Two magnetic read heads and a circuit board need a firm base at the rear of a robot joint's brake. All positions are from the shaft's axis and the first brake screw. The brake is 100 mm across; its three M5 screws on a 90 circle pass through this part and clamp it. A 55 mm hub turns in its middle, with 56 mm encoder rings just above. The heads, 10 x 20 x 8 mm, are centred at 34.5 mm radius, at 80° and 175°, each with two M2.5 x 8 screws 13 mm apart that reach 2.5 mm below the head; their air gap is 0.5 mm. The board, 116 mm across, stands on three pillars on a 107 circle from 20°, with M3 studs 6 mm long. A heat block's leg begins at 60 mm radius; its upper part reaches in over this part, 4 mm above the brake's rear face. 1200 a year.

Everything here is flat, so a laser-cut disc does it, with the threads tapped afterwards. I choose 5052 aluminium because steel next to the rings could disturb the magnetic heads.

At 3 mm thick it gives the M2.5 screws their full 2.5 mm of thread, between five and six turns. The M3 studs are longer than the sheet and come out below it, but on the 107 circle they pass 2 mm outside the brake.

The disc is 116 mm across: 3 mm of metal stay outside the studs' threads, and 2 mm of air remain before the heat block's leg. Under the block's upper part, the 3 mm sheet leaves 1 mm of air. The 58 mm bore clears the turning hub by 1.5 mm all round. The brake's own screws clamp the disc through 5.5 mm holes, so it needs no others. The heads' air gap is set with a feeler before their screws are tightened, so the laser's accuracy is enough.

The part in build123d (millimetres):

```python
"""Shoulder encoder plate."""

from dataclasses import dataclass
from build123d import *

CLEARANCE = {2.5: 2.9, 3: 3.4, 4: 4.5, 5: 5.5, 6: 6.6, 12: 13.5}
LEAD_IN = 0.5
MOUTH_BOSS = 2
PILOT_HEIGHT = 2  # of the bearing plates in the stator sleeve
CAM_PILOT = 3  # of the motor shaft in the wave generator
SNAP_RING = (2.3, 1.5)
SNAP_LAND = 2
BEARING_WALL = 2  # between locating bearing and shaft seal
WINDING_GAP = 1.5
ROTOR_ROOM = 5  # from the front plate's hub to the stack, for the shaft's collar
WAVE_WASHER_ROOM = 1.5
ENCODER_PLATE = 3
HEAD_SIZE = (10, 20, 8)  # encoder read head: radial, along the ring, axial
HEAD_GAP = 0.5
HEAD_HOLES = 13
TRACK_LIFT = 0.5
RING_SCREW = (2, 3)
RACE_PILOT = 2
PILLAR = 12
PILLAR_START = 20
HEAD_ANGLES = (80, 175)


@dataclass(frozen=True)
class Seam:
    """A link's neck over the spigot of an output flange or tube end; radial screws join them under a band."""
    neck: float  # outer diameter
    spigot: float
    depth: float  # of the spigot in the link
    window: float  # width of the band's groove
    lap: float  # of the neck under the joint's skirt
    m: float
    screw: float  # length
    count: int
    row: float  # of screws, behind the seam


LARGE_SEAM = Seam(169, 156, 14, 12, 4, 5, 16, 16, 5.8)


@dataclass(frozen=True)
class CupSet:
    """A gear whose circular spline stands still, and whose flexspline drives the output flange by its boss. It has no brim, so a barrel takes it one size larger than a hat set"""
    limits: tuple  # N m: mean of a cycle, starts and stops
    length: float  # from the boss to the circular spline
    boss: tuple  # diameter, bore, thickness
    screws: tuple  # through the boss: thread, circle, length
    count: int
    web: tuple  # of the output flange, under the cup: diameter, thickness, thickness at the screws
    sleeve: tuple  # hardened track of the cam seal, on the cable tube


@dataclass(eq=False)
class Module:
    """One size of joint. Its origin is the housing's output end; z runs to the cap, x along the branch."""
    name: str
    seam: Seam
    d: float  # barrel
    wall: float
    branch_d: float
    branch_z: float
    reach: float  # along the branch, to the next joint's housing
    blend: float  # between barrel and branch
    rim_z: float  # where the cap's seam crosses the axis
    crown_z: float
    crown_edge: float
    bead: tuple  # round the cap's rim: standing out, high
    cap_wall: float
    cap_screws: tuple  # thread, circle, count
    # gear and output bearing
    gear_size: int
    ratio: int
    gear_d: float
    gear_l: float
    gear_screws: tuple  # thread, circle, length
    spline: tuple  # circular spline: diameter, width
    flange_screws: tuple  # thread, circle, length
    race_d: float
    roller: float
    brim: float  # between output bearing and front plate: a hat's brim, or a cup set's circular spline
    output_seal: tuple
    cam_seal: tuple  # at the wave generator's nose: on it in a hat set, in it in a cup set
    gear_o_rings: tuple  # bore at the turning faces, bore at the brim, cord
    dowel: float
    spline_dowel: float  # length
    # motor
    motor: tuple  # stator diameter, stack length, stator bore, rotor bore
    winding: tuple  # height over the stack, bare rim
    sleeve_d: float
    plates: tuple  # front, rear
    lead_slot: float  # in the rear plate
    tie_screws: tuple  # thread, circle, length
    front_bearing: tuple
    rear_bearing: tuple
    wave_washer: tuple  # sheet, waves, N as fitted
    shaft_seal: tuple
    shaft_bore: float
    cam_screws: tuple  # thread, circle, length
    tube: tuple  # cable tube: seats, bore
    tube_bearing: tuple
    # brake, encoders and board
    brake: tuple  # diameter, length, hub length
    brake_seat: tuple  # diameter, across flats
    brake_screws: tuple  # thread, circle, length
    circlip: tuple  # DIN 471: groove diameter, thickness, lug
    encoder: tuple  # ring diameter, seat on the encoder hub
    board: tuple  # diameter, cable hole, pillar circle
    # ratings: motor N m and A, brake N m, joint N m lasting and peak, degrees a second
    ratings: tuple
    # heat block of the large boards
    heat_leg: tuple = ()  # radius of its outer face, width
    heat_screws: tuple = ()  # thread, radius, length, spacing
    cup: CupSet = None  # without it, the gear is a hat set

    def __post_init__(self):
        self.pitch_d = round(self.gear_size * 2.54, 1)
        self.ledge_z = self.gear_l + self.plates[0]
        self.ledge_bore = self.gear_screws[1] - 2 * self.gear_screws[0]
        self.race_z = self.ledge_z + 2 * self.gear_screws[0] - self.gear_screws[2]
        if self.cup:  # the wave generator lies at the front plate, so bearing and seal stand out toward the motor
            self.spline_z = self.gear_l - self.spline[1]
            self.boss_z = self.spline_z - self.cup.length
            self.web_z, self.mouth_z = (self.boss_z - thick for thick in self.cup.web[1:])
            self.inner_ring_z = self.seam.lap - RACE_PILOT
            self.flange_z = self.inner_ring_z
            self.shaft_z = self.gear_l - 2 * CAM_PILOT
            self.seal_z = self.gear_l + SNAP_LAND + SNAP_RING[1] + self.front_bearing[2] + BEARING_WALL
            self.stack_z = self.seal_z + self.shaft_seal[2] + LEAD_IN + ROTOR_ROOM
        else:
            self.web_z, self.mouth_z = -self.seam.depth, -self.seam.depth - MOUTH_BOSS
            self.inner_ring_z = self.spline[1]
            self.flange_z = 0
            self.shaft_z = self.spline[1] - 0.5
            self.seal_z = self.ledge_z + PILOT_HEIGHT - LEAD_IN - self.shaft_seal[2]
            self.stack_z = self.ledge_z + PILOT_HEIGHT + WINDING_GAP + self.winding[0]
        self.race_bore = self.pitch_d + 3
        self.cam_screw_z = self.shaft_z + 2 * self.cam_screws[0] - self.cam_screws[2]
        self.cam_bore = self.front_bearing[0] - 0.5
        self.shoulder_z = self.seal_z - BEARING_WALL
        self.front_bearing_z = self.shoulder_z - self.front_bearing[2]
        self.snap_z = self.front_bearing_z - SNAP_RING[1]
        self.nose_z = self.snap_z - SNAP_LAND
        self.stack_end = self.stack_z + self.motor[1]
        self.rear_z = self.stack_end + self.winding[0] + WINDING_GAP + PILOT_HEIGHT
        self.brake_z = self.rear_z + self.plates[1]
        self.washer_z = self.brake_z - 1.5 - WAVE_WASHER_ROOM
        self.rear_bearing_z = self.washer_z - self.rear_bearing[2]
        self.circlip_z = self.brake_z + self.brake[2]
        self.plate_z = self.brake_z + self.brake[1]
        self.encoder_z = self.plate_z + ENCODER_PLATE
        self.shaft_end = self.encoder_z + TRACK_LIFT
        self.board_z = self.encoder_z + PILLAR
        self.tube_end = self.board_z - 1
        self.ring_seat = self.tube[0] - 1
        self.ring_hub_d = self.ring_seat + 2 * RING_SCREW[1]
        self.head_r = self.encoder[0] / 2 + HEAD_GAP + 1 + HEAD_SIZE[0] / 2
        self.sleeve_bore = self.motor[0] - 2


SHOULDER = Module(
    "Shoulder", LARGE_SEAM, d=180, wall=6, branch_d=176, branch_z=101, reach=126, blend=14, rim_z=161, crown_z=207, crown_edge=12, bead=(2, 10), cap_wall=3, cap_screws=(4, 166, 6),
    gear_size=45, ratio=160, gear_d=170, gear_l=47, gear_screws=(6, 158, 60), spline=(170, 19), flange_screws=(5, 130, 25), race_d=138, roller=10, brim=19, output_seal=(138, 146, 4), dowel=5,
    cam_seal=(40, 55, 7), gear_o_rings=(120, 145, 1.5), spline_dowel=12,
    cup=CupSet(limits=(819, 1147), length=38, boss=(72, 36, 4.5), screws=(12, 54, 20), count=8, web=(146, 8, 16), sleeve=(35, 40, 17)),
    motor=(125, 45, 96, 80), winding=(6.5, 2.8), sleeve_d=131, plates=(12, 7), lead_slot=16, tie_screws=(4, 136, 85), front_bearing=(55, 72, 9), rear_bearing=(50, 65, 7), shaft_seal=(60, 70, 7),
    wave_washer=(0.6, 4, 80), shaft_bore=37, cam_screws=(4, 45, 16), tube=(35, 31), tube_bearing=(35, 44, 5),
    brake=(100, 24, 12), brake_seat=(48, 45), brake_screws=(5, 90, 35), circlip=(45.5, 1.75, 6.9), encoder=(56, 51), board=(116, 36, 107), ratings=(6.4, 40, 8, 768, 1050, 125),
    heat_leg=(82, 30), heat_screws=(4, 78, 45, 18))


def head_screws(s):
    return [tuple((Rot(0, 0, a) * Pos(s.head_r, side * HEAD_HOLES / 2)).position) for a in HEAD_ANGLES for side in (-1, 1)]


s = SHOULDER

with BuildPart() as plate:
    with BuildSketch():
        Circle(s.board[0] / 2)
        Circle(s.encoder[0] / 2 + 1, mode=Mode.SUBTRACT)
        with PolarLocations(s.brake_screws[1] / 2, 3):
            Circle(CLEARANCE[s.brake_screws[0]] / 2, mode=Mode.SUBTRACT)
    extrude(amount=ENCODER_PLATE)
    with PolarLocations(s.board[2] / 2, 3, PILLAR_START):
        Hole(3 / 2)
    with Locations(*head_screws(s)):
        Hole(2.5 / 2)

result = plate.part
```
